This piece holds a motorised tool slide at 45°, so that its tool points at the work. The origin is the work point; x runs right, y up.

Behind it is a beam that covers y 146 to 216. It offers M5 clearance holes at (112, 158), (132, 178), (180, 174), with screws from behind, and fixed 4 mm pins at (98, 153), (184, 155).

In front is the slide, its back 10 mm before the beam. It has M4 threads at (77.8, 96.2), (96.2, 77.8), (148.5, 166.9), (166.9, 148.5), and fixed pins, 4 mm, at (91.9, 103.2), (141.4, 152.7).

Keep x above 40 for the camera and y above 10 for the part's carriage. A stall puts 130 N along the slide, 72 mm in front of its back. The slide must return to its place after removal. 12 a year; near a camera, so no glare.

Beam and slide are 10 mm apart, so the part is a flat plate that fills the gap. It carries the slide below the beam's edge, where 130 N x 72 mm = 9.4 N·m bends it. With holes taken off, the section there is about 117 mm wide, and the stress is 5 MPa. Stiffness is ample.

Pins fix both positions. Since they are fast in beam and slide, the plate gets a reamed slip hole of 4.02 mm for one pin of each pair, and a milled slot for the other. In a second round hole a 4 m6 pin (4.004 to 4.012 mm) would have only 0.008 to 0.016 mm of play, so the spacing of pins and holes would have to agree within about 0.01 mm, which separately milled pieces don't promise. The slots, at (184, 155) and (141.4, 152.7), are 4.02 mm wide and 4.5 mm long, each along the line to the other pin of its pair. They allow the spacing to differ by 0.24 mm either way, and their width still keeps plate and slide from turning. Screws only clamp: three M5 threads for the beam, and four M4 holes counterbored from the back, so that their heads don't keep the plate off the beam.

The outline runs from x 62 to 205 and y 18 to 188. Its lower left edge is cut at 45°, across the slide's axis, near the slide's lower end. Corners have a 4 mm radius.

I mill it from 6061-T6 plate, which puts the hole pattern in one frame of reference, and anodise it black against glare. The pin holes and slots are plugged meanwhile, since a film of 10 µm would narrow them by about 0.01 mm and take most of their play.

The model, in build123d:

```python
"""Right support. x and y count from the work point; z = 0 lies on the beam, and z runs toward the slide."""

import math
from build123d import *

Y = Vector(0, 1, 0)
Z = Vector(0, 0, 1)


def grid(xs, ys, zs):
    return [(x, y, z) for x in xs for y in ys for z in zs]


def both(half, middle=0):
    return (middle - half, middle + half)


CLEAR = {2.5: 2.9, 3: 3.4, 4: 4.5, 5: 5.5, 6: 6.6, 8: 9.0}
COUNTERBORE = {3: (6, 3.2), 4: (7.5, 4.4), 5: (9.5, 5.4), 6: (11, 6.4)}
PIN_D = 4
PIN_L = 12
PIN_SLIP = 4.02
PIN_SLOT_L = 4.5  # one pin of each pair sits in a slot, as the pieces' spacings differ
PIN_DRILL = 3.8
PIN_DEPTH = PIN_L / 2 + 2
WORK = Vector(0, -130, 772)
GUIDE_W = 12
GUIDE_PIN_Y, GUIDE_PINS = (GUIDE_W + PIN_D) / 2, both(35)  # two dowel pins are the datum edge of each rail
BUFFER_T = 5
SLIDE_ANGLE = 45
SLIDE_REACH = 257
TOOL_Z = 38
SLIDE_RANGE = (-10, 40)
SLIDE_L = 154
SLIDE_BACK = -34
SLIDE_MOUNTS = grid((-134, -34), both(13), [SLIDE_BACK])
CARRIAGE_L = 40
CARRIAGE_X = -SLIDE_L + BUFFER_T - SLIDE_RANGE[0] + CARRIAGE_L  # the nut carriage's upper face
GUIDE_X = CARRIAGE_X + sum(SLIDE_RANGE) / 2
SLIDE_PINS = [(GUIDE_X + x, GUIDE_PIN_Y, SLIDE_BACK) for x in GUIDE_PINS]  # they locate the rail in the body, and the body on its support
SUPPORT = [(62, 78), (122, 18), (205, 18), (205, 188), (118, 188), (62, 132)]
SUPPORT_T, SUPPORT_SCREWS = 10, [(112, 158), (132, 178), (180, 174)]
SUPPORT_PINS = [(98, 153), (184, 155)]


def spot(point, way, along=None):
    return Location(Plane(origin=point, x_dir=along, z_dir=way))


def drill(points, way, d, depth):
    """Holes in a face that looks along way."""
    with Locations(*[spot(p, way) for p in points]):
        Cylinder(d / 2, depth, align=(Align.CENTER, Align.CENTER, Align.MAX), mode=Mode.SUBTRACT)


def ream(points, way, d, depth=PIN_DEPTH):
    drill(points, way, d, depth)
    drill(points, way, PIN_DRILL, depth + 0.5)


def counterbore(points, way, m, depth, sink=None):
    drill(points, way, CLEAR[m], depth)
    drill(points, way, COUNTERBORE[m][0], sink or COUNTERBORE[m][1])


def slide_place(side):
    up = Vector(side * math.cos(math.radians(SLIDE_ANGLE)), 0, math.sin(math.radians(SLIDE_ANGLE)))
    return spot(WORK + up * SLIDE_REACH + Y * TOOL_Z, -Y, up)


def on_support(side, points):
    """Points of the slide, on the back of its support."""
    return [(p.X, p.Z, 0) for p in ((slide_place(side) * Pos(p)).position - WORK for p in points)]


side = 1

with BuildPart() as part:
    with BuildSketch() as outline:
        Polygon(*SUPPORT, align=None)
        fillet(outline.vertices(), 4)
        if side < 0:
            mirror(about=Plane.YZ, mode=Mode.REPLACE)
    extrude(amount=SUPPORT_T, dir=Z)
    counterbore(on_support(side, SLIDE_MOUNTS), -Z, 4, SUPPORT_T)
    drill([(side * x, y, 0) for x, y in SUPPORT_SCREWS], -Z, 5, SUPPORT_T)
    for hole, slot in (on_support(side, SLIDE_PINS), [(side * x, y, 0) for x, y in SUPPORT_PINS]):
        ream([hole], -Z, PIN_SLIP, SUPPORT_T)
        with BuildSketch():
            with Locations(slot):
                SlotOverall(PIN_SLOT_L, PIN_SLIP, rotation=math.degrees(math.atan2(slot[1] - hole[1], slot[0] - hole[0])))  # along the line of the pair
        extrude(amount=SUPPORT_T, dir=Z, mode=Mode.SUBTRACT)

result = part.part
```
